Upper half of a small hollow box in a robot's suction gripper. The box carries a cup below it and leads the air to it. Heights are from the plane of the port axes.

- Lower half: 36 mm square with corners rounded to Ø45.2, its land at height 0. Inside the land, 1.25 mm in from the outline, runs a step 1.3 mm deep. The two halves are joined for good and must be airtight there.
- Four ports, one in the middle of each side, axes at height 0. Each takes a connector or a plug with a Ø15.9 neck, cemented in. The connector's groove is 2.8 mm wide and must be closed round by the box's wall.
- The next box stands at 38 mm pitch.
- 0.75 bar below atmosphere inside; half of a 4 kg load passes through the box.
- As light as possible, as it counts against payload.
- 4,000 pieces yearly.

At 4,000 a year, with a closed hollow shape, two moulded halves are the way. ABS is light, welds well by ultrasound and takes cement.

The halves part through the port axes. Each port is then a half round that the mould forms without slides, and the two halves close round the connector's neck like a clamp. Walls are 2.5 mm, to fit the 2.8 mm groove, with 1° of draft. The rounding leaves a disc of Ø27 mm flat in the top, and the vacuum puts less than 3 MPa in it, far below what ABS stands.

A tongue 1.2 mm thick and 1.2 mm high drops into the lower half's step and locates it. Under it runs a 60° ridge, 0.4 mm high, where the ultrasound starts the melt. The halves close by 0.3 mm as it flows, and the melt fills the 0.1 mm left under the tongue. The outer edges stay 0.25 mm apart, so all the force goes into the weld. The ridge runs out into the ports, where the cement seals its ends.

Below their axes the ports run straight down through tongue and ridge, 16 mm wide. A full round would narrow there to 15.82 mm at the tongue's foot and 15.68 mm at the ridge's tip. That would be an undercut in the mould, and the ends would catch the Ø15.9 neck as the halves close. The straight cut leaves a gap between neck and tongue of 0.05 mm at the axes and 0.14 mm at the tongue's foot, which the cement fills.

The model, in CadQuery:

```python
"""Node top, the upper half of the box; z = 0 on the port axes. A link is the connector, a cover the plug."""

import math
import cadquery as cq

NODE_WALL = 2.5
LINK_R = 8
NODE = 36
NODE_HIGH = 35
NODE_BALL = 22.6
SEAM = 0.25
TONGUE_IN, TONGUE, DIRECTOR, DIRECTOR_FOOT = 1.3, 1.2, 0.4, 0.55  # ultrasonic step joint


def tan(angle):
    return math.tan(math.radians(angle))


def node_half(wall):
    """Half a drafted cube whose corners a ball rounds off."""
    return (
        cq.Workplane("XY")
        .rect(NODE - 2 * wall, NODE - 2 * wall)
        .extrude(NODE_HIGH / 2 - wall, taper=1)
        .intersect(cq.Workplane("XY").sphere(NODE_BALL - wall))
    )


def node_outline(inset, z):
    """A square whose corners a circle rounds off."""
    a, r = NODE / 2 - inset, NODE_BALL - inset
    b, d = math.sqrt(r**2 - a**2), r / math.sqrt(2)
    return (
        cq.Workplane("XY", origin=(0, 0, z))
        .moveTo(a, -b)
        .lineTo(a, b)
        .threePointArc((d, d), (b, a))
        .lineTo(-b, a)
        .threePointArc((-d, d), (-a, b))
        .lineTo(-a, -b)
        .threePointArc((-d, -d), (-b, -a))
        .lineTo(b, -a)
        .threePointArc((d, -d), (a, -b))
        .close()
    )


def node_step(inset, z0, z1):
    """The step that locates the halves; they are welded on its floor"""
    return node_outline(inset, z0).extrude(z1 - z0)


def energy_director():
    """A 60 degree ridge along the tongue. The halves close by 0.3 as it melts, and it fills the 0.1 under the tongue;
    it runs out into the ports, where the cement of link or cover shuts the seam's ends"""
    middle = (TONGUE_IN + NODE_WALL) / 2
    outer, inner = [
        cq.Solid.makeLoft(
            [
                node_outline(middle + side * (DIRECTOR_FOOT / 2 - high * tan(30)), -TONGUE - high).val()
                for high in (0, DIRECTOR)
            ],
            True,
        )
        for side in (-1, 1)
    ]
    return cq.Workplane(obj=outer).cut(cq.Workplane(obj=inner))


def node_outside():
    # the outer lands stay apart, so that the weld takes all the force
    gap = cq.Workplane("XY").box(2 * NODE, 2 * NODE, SEAM, centered=(True, True, False))
    return (
        node_half(0)
        .cut(gap)
        .union(node_step(TONGUE_IN, -TONGUE, SEAM))
        .union(energy_director())
    )


def port(plane):
    """Two opposite ports; each takes a link or a cover."""
    # below their axes the ports run straight down through tongue and ridge, so that the mould draws and the neck passes
    return (
        cq.Workplane(plane)
        .moveTo(LINK_R, -TONGUE - 1)
        .lineTo(LINK_R, 0)
        .threePointArc((0, LINK_R), (-LINK_R, 0))
        .lineTo(-LINK_R, -TONGUE - 1)
        .close()
        .extrude(NODE, both=True)
    )


def node_room():
    return (
        node_half(NODE_WALL)
        .union(node_step(NODE_WALL, -TONGUE, 0))
        .union(port("YZ"))
        .union(port("XZ"))
    )


result = node_outside().cut(node_room())
```
